Background: a turret turns on a column above a fixed brake disc. The brake's caliper has to hang from the turret's floor and turn with it.

Requirements, with heights from the disc's upper face and widths from the middle:
- The floor's rear edge and the caliper's back are flush, both 188 mm from the turning axis.
- The floor has two M8 threads at ±24, height 142; its top is at 152.
- The caliper has two M8 threads at ±24, height 0; its back runs from −25 to 25 and is 75 wide.
- The caliper's height must be adjustable by 2 mm each way, for setting and for lining wear.
- Braking pulls the caliper sideways with up to 1.3 kN, at 145 mm from the turning axis.
- Indoor use, bare hands nearby. 40 a year.

Since both mounting faces lie in one plane, a flat strip is enough. I laser-cut it from S355, 70 × 174 × 15, round the corners to 3 mm and zinc plate it. The laser leaves the outline's edges sharp on both faces; with bare hands nearby, I break them by 0.5 mm all round before plating.

The upper end has two plain 9 mm holes. At the caliper there are two upright slots, 9 wide with 4 mm between their end centres, which give the ±2 mm. They stay as the laser cuts them, since the M8 screws have 1 mm of play across the slot.

Sideways pull bends the strip across its width: 1.3 kN × 142 mm = 185 Nm, or about 24 MPa at the upper holes. The pull also acts some 50 mm inboard of the strip and twists it with 66 Nm. That is what the 15 mm thickness is for; it keeps the twisting stress near 15 MPa and the linings square to the disc.

The part in FreeCAD (millimetres):

```python
"""Slew strip, drawn lying flat: x is the width from the middle, y the height from the disc's upper face, z the thickness, outward from the mounting face at z = 0."""

import FreeCAD as App
import Part
from FreeCAD import Vector

COLUMN_TOP = 2200
SLEW_DISC_Z = 80
SLEW_SHOULDER_Z = 220
ARM_BRAKE_DISC_T = 8
STRIP_W, STRIP_T, STRIP_BOLTS, CALIPER_BOLTS_Z = 70, 15, 48, 0
STRIP_SLOT = 4  # in these slots a caliper is set until its fixed lining just clears the disc, and set again as that wears
STRIP_BREAK = 0.5  # takes the laser's sharp edge off the outline, on both faces, for bare hands
FLOOR_Z = COLUMN_TOP + SLEW_SHOULDER_Z
FLOOR_T = 20

SLEW_DISC_FACE = COLUMN_TOP + SLEW_DISC_Z + ARM_BRAKE_DISC_T
SLEW_STRIP_RISE = FLOOR_Z + FLOOR_T / 2 - SLEW_DISC_FACE


def strip_bolts(z):
    return [(side * STRIP_BOLTS / 2, z) for side in (-1, 1)]


def slot(x, y, length, d):
    """An upright slot through the strip, with its length from centre to centre."""
    r = d / 2
    low, high = y - length / 2, y + length / 2
    wire = Part.Wire([
        Part.LineSegment(Vector(x + r, low, 0), Vector(x + r, high, 0)).toShape(),
        Part.Arc(Vector(x + r, high, 0), Vector(x, high + r, 0), Vector(x - r, high, 0)).toShape(),
        Part.LineSegment(Vector(x - r, high, 0), Vector(x - r, low, 0)).toShape(),
        Part.Arc(Vector(x - r, low, 0), Vector(x, low - r, 0), Vector(x + r, low, 0)).toShape(),
    ])
    return Part.Face(wire).extrude(Vector(0, 0, STRIP_T))


STRIP_SLOTS = strip_bolts(CALIPER_BOLTS_Z)
SLEW_STRIP_HOLES = strip_bolts(SLEW_STRIP_RISE)
top = SLEW_STRIP_RISE + 12

half, low = STRIP_W / 2, CALIPER_BOLTS_Z - 20
strip = Part.makeBox(STRIP_W, top - low, STRIP_T, Vector(-half, low, 0))
strip = strip.makeFillet(3, [e for e in strip.Edges if e.BoundBox.ZLength > 1])
strip = strip.makeChamfer(STRIP_BREAK, [e for e in strip.Edges if e.BoundBox.ZLength < 1])
for x, y in STRIP_SLOTS:
    strip = strip.cut(slot(x, y, STRIP_SLOT, 9))
for x, y in SLEW_STRIP_HOLES:
    strip = strip.cut(Part.makeCylinder(9 / 2, STRIP_T, Vector(x, y, 0)))

result = strip
Part.show(result)
```
